An oscillating knife shaft also works as the pilot valve of its air motor. This piece guides it, seals it and brings the air to it. Heights are from the upper end of the nose that holds it.

- Nose: bore 13.95 H7, from 0 down to -46; open at both ends.
- Its 2.5 mm air ducts enter from three different sides: vent at -7, pilot line at -15, supply at -21.75.
- Shaft: 7.97 mm, 8 mm stroke, over 7,000 a minute, with a 12 mm neck that joins the ducts in turn.
- Above 0 stands a cylinder of 20 mm bore, to be centred on this piece. A rubber washer starts at +2.
- Air at 8 bar, filtered and oiled. The ducts must not leak into each other.
- No rubber seals on the shaft.
- 400 a year.

With no seals on the shaft, length and a close bore must hold the air. The bush fills all 46 mm of the nose and 2 mm more. Its 8 mm bore leaves 0.03 mm on the shaft, with 23 mm of it below the supply holes. Phosphor bronze runs well on a hard shaft in oiled air.

Three grooves, each 3 mm wide and 0.8 deep, lie at the ducts' heights. They lead the air round to 2.5 mm cross holes, so the bush needs no clocking when it is pressed in. The lands between them are 3.75 and 5 mm long. At 14 mm they are a press fit in the nose, which both holds the bush and seals the grooves from each other.

The 2 mm flange on top, 19.985 mm across, centres the cylinder.

Outside, grooves and bore are turned and reamed in one chucking, so they run true. Pressing closes the bore slightly, so it is reamed again in place.

The part in OpenSCAD (millimetres):

```openscad
// Shaft bush. It stands on z = 0 with its flange up; the nose's upper end, from which the brief counts heights, is at z = 46.

$fn = 96;

// Heights named _Y count from the nose's lower end.
STROKE = 8;
BUSH_D = 14;
BUSH_L = 46;
BUSH_EDGE = 0.2;
NOSE_END = 66;
GUIDE_Y = 6 - 16;  // the knife guide, 16 long, ends 6 inside the nose
KNIFE_Y = GUIDE_Y + STROKE;
SHAFT_BORE = 8;
BORE_EDGE = 0.3;
PILOT_NECK_L = 12;
DUCT_D = 2.5;
VENT_UNTIL = 2.75;  // places in the stroke
FILL_FROM = 3;
NECK_Y = KNIFE_Y + 19 + 31.5;
PILOT_YS = [
    NECK_Y - FILL_FROM - DUCT_D / 2,
    NECK_Y + DUCT_D,
    NECK_Y + PILOT_NECK_L - VENT_UNTIL + DUCT_D / 2
];
BUSH_Y = NOSE_END - BUSH_L;
BUSH_GROOVE_D = 12.4;
BUSH_GROOVE_L = 3;
BUSH_FLANGE_D = 20 - 0.015;  // the flange centres the cylinder
BUSH_FLANGE_L = 2;

// Points (radius, z) of a groove around height z, with the outer corners chamfered.
function groove(z) = let (
    r = BUSH_D / 2,
    low = z - BUSH_GROOVE_L / 2,
    high = z + BUSH_GROOVE_L / 2
) [
    [r, low - BUSH_EDGE],
    [r - BUSH_EDGE, low],
    [BUSH_GROOVE_D / 2, low],
    [BUSH_GROOVE_D / 2, high],
    [r - BUSH_EDGE, high],
    [r, high + BUSH_EDGE]
];

// Half section, up its outside and down its inside.
module half_section() {
    r = BUSH_D / 2;
    flange_r = BUSH_FLANGE_D / 2;
    bore_r = SHAFT_BORE / 2;
    top = BUSH_L + BUSH_FLANGE_L;

    polygon([
        [bore_r + BORE_EDGE, 0],
        [r - BUSH_EDGE, 0],
        [r, BUSH_EDGE],
        for (y = PILOT_YS) each groove(y - BUSH_Y),
        [r, BUSH_L],
        [flange_r - BUSH_EDGE, BUSH_L],
        [flange_r, BUSH_L + BUSH_EDGE],
        [flange_r, top - BUSH_EDGE],
        [flange_r - BUSH_EDGE, top],
        [bore_r + BORE_EDGE, top],
        [bore_r, top - BORE_EDGE],
        [bore_r, BORE_EDGE]
    ]);
}

module shaft_bush() {
    difference() {
        rotate_extrude() half_section();

        // ducts across the bush, one pair of mouths in each groove
        for (y = PILOT_YS)
            translate([0, 0, y - BUSH_Y])
                rotate([0, 90, 0])
                    cylinder(d = DUCT_D, h = BUSH_D + 1, center = true);
    }
}

shaft_bush();
```
